Body of a manual steering gear, 10,000 a year. Datum: the rack's axis (x, right positive), under the yoke's vertical axis.
- A 22 mm rack passes through; its socket stops at x = 49.5.
- A 34.08 mm tube is pressed in from the left to x = −19.
- The pinion's axis is horizontal, 19.65 mm below, 20° from square; its input points to −y, +x. Along it, toward the input: needle cup 21 x 12 from −31; gear 28.3 mm across, ±12; bearing 42 x 12 from 27, then its 1.75 mm ring; seal 45 x 7 ending at 52.
- Above the rack: a 31.88 mm yoke and an M36 x 1.5 plug, with 3.2 kN upward.
- A bellows neck of 48 mm bore is tied on from x = 41.5.
- M10 bolts at (−26.5, −27) and (26.5, 27), on posts 24 mm across. Feet 38 mm below, frame 50 mm.
- Pinion thrust 1.25 kN.

Three crossing bores and a steady volume point to gravity die casting in aluminium A356 round a sand core, with the seats machined afterwards. The sides of the tower, casing and bosses have 2° of draft.

The casing follows the pinion in steps: 28.5 mm radius at the seal, 24 round the gear and 15.5 round the needle cup. That leaves 5 to 7 mm of wall round the needle cup, gear and seal. Its lowest point is 48.1 mm below the rack, 1.9 mm clear of the frame.

The pinion's bore widens toward the input, from 21 to 42 to 45 mm, so every part enters from there and both bearing seats can be bored in one set-up. The gear passes through a 34 mm chamber. Each machined seat has a lead-in at its mouth.

The tower keeps 6 mm of wall outside the plug's thread. The two bosses stand diagonally across the barrel, and their 19 mm faced pads fit within the posts. A 0.8 mm bead at the right end keeps the bellows on.

The part in CadQuery (millimetres):

```python
"""Housing."""

import cadquery as cq
from math import cos, radians, sin, tan

SKEW = 20  # the input leans this far from square to the rack
MODULE = 2
TEETH = 10
HELIX = 30
SHIFT = 0.3
PITCH_R = MODULE * TEETH / 2 / cos(radians(HELIX))
GEAR_HALF = 12
PITCH_LINE = 7.5  # under the rack's axis
DROP = PITCH_LINE + PITCH_R + SHIFT * MODULE  # of the pinion's axis
NEEDLE_W = 12
NEEDLE_AT = -31
NEEDLE_SEAT_D = 20.96
BEARING_W = 12
BEARING_AT = 27
BEARING_SEAT_D = 41.98
RING_AT = BEARING_AT + BEARING_W
BORE_RING_T = 1.75
BORE_GROOVE_D = 44.5
BORE_GROOVE_W = 1.85
END_PLAY = 0.02  # behind the retaining ring; the spare width of its groove lies under the bearing
BORE_GROOVE_AT = RING_AT + BORE_RING_T + END_PLAY - BORE_GROOVE_W
SEAL_D, SEAL_W = 45, 7  # radial shaft seal 20 x 45 x 7 with a dust lip
DRAFT, BLEND = 2, 1.5
LEAD, LEAD_ANGLE = 1, 30  # at the mouth of each bore
FACE_AT, BLOCK_R, BLOCK_BACK, BLOCK_TOP, BLOCK_LEAN = 52, 28.5, 12, 8, 14
CASE_R, CASE_BACK, CASE_TOP, NOSE_R, NOSE_BACK, NOSE_TOP = 24, -24, 4.5, 15.5, -35, 2.5  # round the teeth and the needle cup
CHAMBER_D, CHAMBER_BACK = 34, NEEDLE_AT + NEEDLE_W + LEAD
BARREL_R, BARREL_START, BARREL_END, BOOT_SEAT_R = 26, -46, 41.5, 24
BOOT_SEAT_L, BEAD, BEAD_L = 8, 0.8, 2.7
HOUSING_END = BARREL_END + BOOT_SEAT_L  # stops the right socket
TUBE_SEAT_D, TUBE_SEAT_L = 34, 27  # the tube bottoms in it
PASSAGE_D, RECESS_D, RECESS_AT, END_WALL = 24, 36, 25, 7
TOWER_R, TOWER_TOP = 24, 37
BOSS_FROM, BOSS_TO, BOSS_TOP, BOLT_X, BOLT_Y = cq.Vector(16, 14), cq.Vector(36.5, 37), 31, 26.5, 27
MOUNT_Z, BOLT_HOLE = -38, 10.5  # underside of both feet; M10 bolts
PAD_D, PAD_H = 19, 1  # the faced feet stand on posts of the frame, 24 across and 12 high; the gear case hangs between these
YOKE_D = 32
YOKE_FLOOR = 1
PLUG_D = 36
PLUG_PITCH = 1.5
PLUG_THREAD_L = 15
PLUG_BORE_L = 17.5
PINION = cq.Plane(origin=(0, 0, -DROP), xDir=(cos(radians(SKEW)), sin(radians(SKEW)), 0), normal=(sin(radians(SKEW)), -cos(radians(SKEW)), 0))
ALONG_RACK = cq.Plane.named("YZ")
BOLTS = [(-BOLT_X, -BOLT_Y), (BOLT_X, BOLT_Y)]


def on_circle(r, angle):
    return r * cos(angle), r * sin(angle)


def revolved(*outline):
    """A solid about z, from the corners (r, z) of its half section."""
    return cq.Workplane("XZ").polyline(outline).close().revolve(360, (0, 0, 0), (0, 1, 0))


def placed(plane, body):
    """Moves a body from the XY plane to another plane."""
    return cq.Workplane(obj=body.val().moved(plane.location))


def taper(length, angle=DRAFT):
    return length * tan(radians(angle))


def mouth(d, z):
    """Corners of a bore's lead-in, which opens at z."""
    return [(d / 2, z - LEAD), (d / 2 + taper(LEAD, LEAD_ANGLE), z)]


def pinion_case(r, back, front, top, lean=DRAFT):
    """One step of the casting round the pinion: round below, drafted both ways from the rack's level."""
    wide = r / cos(radians(DRAFT)) + taper(DROP)
    x, y = on_circle(r, radians(-DRAFT))
    # An arc of radius 30 joins the two drafts of each side
    rise = 30 * sin(radians(DRAFT))
    side, crest = wide - taper(rise), wide + 30 - 30 / cos(radians(DRAFT))
    # The section starts 1 mm early, and the leaning back face trims it
    case = (
        cq.Workplane("XY", origin=(0, 0, back - 1))
        .moveTo(x, y)
        .lineTo(side, DROP - rise)
        .threePointArc((crest, DROP), (side, DROP + rise))
        .lineTo(wide - taper(top), DROP + top)
        .lineTo(taper(top) - wide, DROP + top)
        .lineTo(-side, DROP + rise)
        .threePointArc((-crest, DROP), (-side, DROP - rise))
        .lineTo(-x, y)
        .threePointArc((0, -r), (x, y))
        .close()
        .extrude(front - back + 1)
    )
    back_face = cq.Plane(origin=(0, DROP + top, back), xDir=(1, 0, 0), normal=(0, sin(radians(lean)), cos(radians(lean))))
    case = case.intersect(cq.Workplane(back_face).rect(200, 200).extrude(200))
    return placed(PINION, case.edges("(not |Z) or >Y").fillet(BLEND))


def mounting_boss():
    size, middle = BOSS_TO - BOSS_FROM, (BOSS_FROM + BOSS_TO) * 0.5
    plan = cq.Sketch().rect(size.x + 2 * taper(BOSS_TOP), size.y + 2 * taper(BOSS_TOP)).vertices().fillet(2.5)
    base = cq.Workplane("XY", origin=middle.toTuple())
    upper = base.placeSketch(plan).extrude(BOSS_TOP, taper=DRAFT).faces(">Z").edges().fillet(1)
    lower = base.placeSketch(plan).extrude(MOUNT_Z + PAD_H, taper=DRAFT, combine=False)
    pad = revolved((0, MOUNT_Z), (PAD_D / 2, MOUNT_Z), (PAD_D / 2 + taper(PAD_H), MOUNT_Z + PAD_H), (0, MOUNT_Z + PAD_H))
    return upper.union(lower).union(pad.translate((BOLT_X, BOLT_Y, 0)))


def boot_seat(r, length):
    """Corners of a seat for a bellows' large neck, which ends in a bead."""
    return [(r, 0), (r, length - BEAD_L), (r + BEAD, length - 1.5), (r + BEAD, length - 0.7), (r, length)]


def blend(body, feature, radius):
    """Adds a feature, and fillets the inside corner round its root."""
    old = cq.Compound.makeCompound(body.edges().vals() + feature.edges().vals())

    def is_new(edge):
        return cq.Vertex.makeVertex(*edge.positionAt(0.5).toTuple()).distance(old) > 1e-3

    return body.union(feature).edges().filter(is_new).fillet(radius)


def housing_outside():
    case = pinion_case(BLOCK_R, BLOCK_BACK, FACE_AT, BLOCK_TOP, BLOCK_LEAN)
    case = blend(case, pinion_case(CASE_R, CASE_BACK, BEARING_AT, CASE_TOP), BLEND)
    case = blend(case, pinion_case(NOSE_R, NOSE_BACK, -GEAR_HALF, NOSE_TOP), BLEND)
    tower = (
        cq.Workplane(obj=cq.Solid.makeCone(TOWER_R + taper(TOWER_TOP), TOWER_R, TOWER_TOP))
        .rotate((0, 0, 0), (0, 0, 1), 225)
        .edges(">Z").fillet(BLEND)
    )
    boss, clear = mounting_boss(), BARREL_R + 0.5
    outside = (
        cq.Workplane(cq.Plane(origin=(BARREL_START, 0, 0), xDir=(0, 0, -1), normal=(1, 0, 0)))
        .circle(BARREL_R)
        .extrude(HOUSING_END - BARREL_START)
        .edges("<X").fillet(BLEND)
    )
    outside = blend(outside, tower, BLEND)
    outside = blend(outside, case, 1)
    outside = blend(outside, boss, 0.8)
    outside = outside.union(boss.rotate((0, 0, 0), (0, 0, 1), 180))
    seat = revolved(*boot_seat(BOOT_SEAT_R, BOOT_SEAT_L), (clear, BOOT_SEAT_L), (clear, -0.3))
    return outside.cut(placed(ALONG_RACK, seat).translate((BARREL_END, 0, 0)))


def rack_passage():
    """Cored, with a recess that lightens the right end."""
    near, far = PASSAGE_D / 2, RECESS_D / 2
    step = lambda x, way: [(near, x), (far - BLEND, x), (far, x + way * BLEND)][::way]
    return placed(ALONG_RACK, revolved((0, BARREL_START), (near + taper(-BARREL_START), BARREL_START), (near, 0),
                                       *step(RECESS_AT, 1), *step(HOUSING_END - END_WALL, -1), (near, HOUSING_END), (0, HOUSING_END)))


def gear_chamber():
    length = BEARING_AT - CHAMBER_BACK
    return placed(PINION, revolved((0, CHAMBER_BACK), (CHAMBER_D / 2 - 1, CHAMBER_BACK), (CHAMBER_D / 2, CHAMBER_BACK + 1),
                                   (CHAMBER_D / 2 + taper(length), BEARING_AT), (0, BEARING_AT)))


housing = housing_outside().cut(rack_passage()).cut(gear_chamber())

# Seats of the needle cup, ball bearing, retaining ring and seal
seat, groove, groove_end, seal_at = BEARING_SEAT_D / 2, BORE_GROOVE_D / 2, BORE_GROOVE_AT + BORE_GROOVE_W, FACE_AT - SEAL_W
housing = housing.cut(placed(PINION, revolved(
    (0, NEEDLE_AT), (NEEDLE_SEAT_D / 2, NEEDLE_AT), *mouth(NEEDLE_SEAT_D, CHAMBER_BACK), (CHAMBER_D / 2 - 1, BEARING_AT), (seat, BEARING_AT),
    (seat, BORE_GROOVE_AT), (groove, BORE_GROOVE_AT), (groove, groove_end), (seat, groove_end), *mouth(BEARING_SEAT_D, seal_at),
    (SEAL_D / 2, seal_at), *mouth(SEAL_D, FACE_AT), (0, FACE_AT))))

# Seat of the tube
housing = housing.cut(placed(cq.Plane.named("ZY", origin=(BARREL_START, 0, 0)), revolved(
    (0, -TUBE_SEAT_L), (TUBE_SEAT_D / 2, -TUBE_SEAT_L), *mouth(TUBE_SEAT_D, 0), (0, 0))))

# Bore of the yoke, thread of the plug
core, floor, thread_end = (PLUG_D - PLUG_PITCH) / 2, TOWER_TOP - PLUG_BORE_L, TOWER_TOP - PLUG_THREAD_L
housing = housing.cut(revolved(
    (0, YOKE_FLOOR), (YOKE_D / 2, YOKE_FLOOR), *mouth(YOKE_D, floor), (core, floor), (core, thread_end),
    (PLUG_D / 2, thread_end), *mouth(PLUG_D, TOWER_TOP), (0, TOWER_TOP)))

housing = housing.cut(cq.Workplane("XY").pushPoints(BOLTS).circle(BOLT_HOLE / 2).extrude(-MOUNT_Z, both=True))

result = housing
```
